A powered door leaf on a hospital delivery robot hangs on two levers on an upright shaft. Design the upper one, which also stops the open leaf.

Datum is the shaft's axis with the left leaf shut: x forward, y left, angles from x towards y. The shaft is 10 mm across, with a flat 1 mm deep and 8 mm high that faces 215°. The leaf's flat inner panel lies at x 17.6. Its two 3.9 mm screws go in from behind at y −31.9 and −61.9, into the leaf.

A slot in the ceiling plate, which is 4 mm thick and lies 16 mm above the lever, is centred on a 26 mm radius and takes an 8 mm pin. With the leaf shut the pin stands at 140°; the leaf then opens 95°.

Someone who leans on the open leaf with 50 N, 175 mm from the shaft, loads the pin with 340 N. The right door is the mirror image. Indoors; two per robot, 1,200 a year.

I mill it from aluminium 6061-T6 flat bar, 12 mm thick. The whole outline is cut in one plane, and the part is symmetrical about its middle thickness. Turned over, it fits the right door, so there is only one part to make.

A 22 mm hub leaves 6 mm of metal round the shaft. From it a 10 mm thick arm runs to the leaf's panel and lies against it over about 50 mm, with two 4.5 mm holes for the leaf's screws. An M5 set screw at 215° presses on the shaft's flat and carries the drive.

The stop sits on a tail of the same piece. Someone leaning on the leaf then loads leaf, lever and pin, and the set screw and the drive stay largely out of it. The tail is 16 mm wide, 4 mm on each side of the pin. Its hole is reamed to 7.98 mm for a press fit, and 340 N, 24 mm above the lever's middle, presses on its edge with about 340/(8 × 12) + 6 × 340 × 24/(8 × 12²) = 46 MPa, which the alloy bears easily.

The model, in CadQuery:

```python
"""Upper lever."""

import math
import cadquery as cq

HALF_W = 210
NOSE_X, NOSE_R, NOSE_CORNER = 233, 700, 105
HINGE_AT = 46
HINGE_IN = 19
SHAFT_D = 10
LEAF_X = 196
LEAF_Y1 = 150
LEVER_T = 12
LEVER_W = 10
LEVER_HUB = 22
LEVER_END = 96
LEVER_SCREW_YS = (105, 135)
SET_SCREW_AT = 215
TAIL_AT = 140
TAIL_L = 26
TAIL_W = 16
STOP_SEAT = 7.98
CLEAR = {2: 2.4, 3: 3.4, 4: 4.5, 5: 5.5, 6: 6.6}  # clearance holes, ISO 273 medium


def polar(centre, radius, angle):
    return centre[0] + radius * math.cos(math.radians(angle)), centre[1] + radius * math.sin(math.radians(angle))


NOSE_CENTRE = (NOSE_X - NOSE_R, 0)
NOSE_TURN = math.degrees(math.asin((HALF_W - NOSE_CORNER) / (NOSE_R - NOSE_CORNER)))
FRONT_CORNER = polar(NOSE_CENTRE, NOSE_R - NOSE_CORNER, NOSE_TURN)
HINGE_X, HINGE_Y = polar(FRONT_CORNER, NOSE_CORNER - HINGE_IN, HINGE_AT)

PIN_AT = polar((0, 0), TAIL_L, TAIL_AT)


def lever_body():
    """About the door shaft."""
    x1, x0, y0 = LEAF_X - HINGE_X, LEAF_X - LEVER_W - HINGE_X, LEVER_END - HINGE_Y
    r, knee = LEVER_HUB / 2, LEAF_Y1 - HINGE_Y
    arm = (
        cq.Workplane("XY")
        .moveTo(*polar((0, 0), r, 40))
        .threePointArc(polar((0, 0), r, 130), polar((0, 0), r, 220))
        .lineTo(x0, knee - 10)
        .lineTo(x0, y0)
        .lineTo(x1, y0)
        .lineTo(x1, knee + 6)
        .close()
        .extrude(LEVER_T / 2, both=True)
        .edges("|Z")
        .filter(lambda e: e.Center().y < knee + 7)  # all corners but the hub's
        .fillet(4.5)
    )
    tail = (
        cq.Workplane("XY")
        .moveTo(*polar(PIN_AT, TAIL_W / 2, 55))
        .threePointArc(polar(PIN_AT, TAIL_W / 2, TAIL_AT), polar(PIN_AT, TAIL_W / 2, 220))
        .lineTo(*polar((0, 0), r, 220))
        .lineTo(*polar((0, 0), r, 55))
        .close()
        .extrude(LEVER_T / 2, both=True)
    )
    return arm.union(tail)


SET_SCREW_WAY = (*polar((0, 0), 1, SET_SCREW_AT), 0)

shaft_hole = cq.Workplane("XY").circle(SHAFT_D / 2).extrude(LEVER_T, both=True)
pin_hole = cq.Workplane("XY").center(*PIN_AT).circle(STOP_SEAT / 2).extrude(LEVER_T, both=True)
screw_holes = (
    cq.Workplane("YZ")
    .pushPoints([(y - HINGE_Y, 0) for y in LEVER_SCREW_YS])
    .circle(CLEAR[4] / 2)
    .extrude(30)
)
set_screw_hole = (
    cq.Workplane(cq.Plane(origin=(0, 0, 0), xDir=(0, 0, 1), normal=SET_SCREW_WAY))
    .circle(5 / 2)
    .extrude(LEVER_HUB)
)

result = lever_body().cut(shaft_hole).cut(pin_hole).cut(screw_holes).cut(set_screw_hole)
```
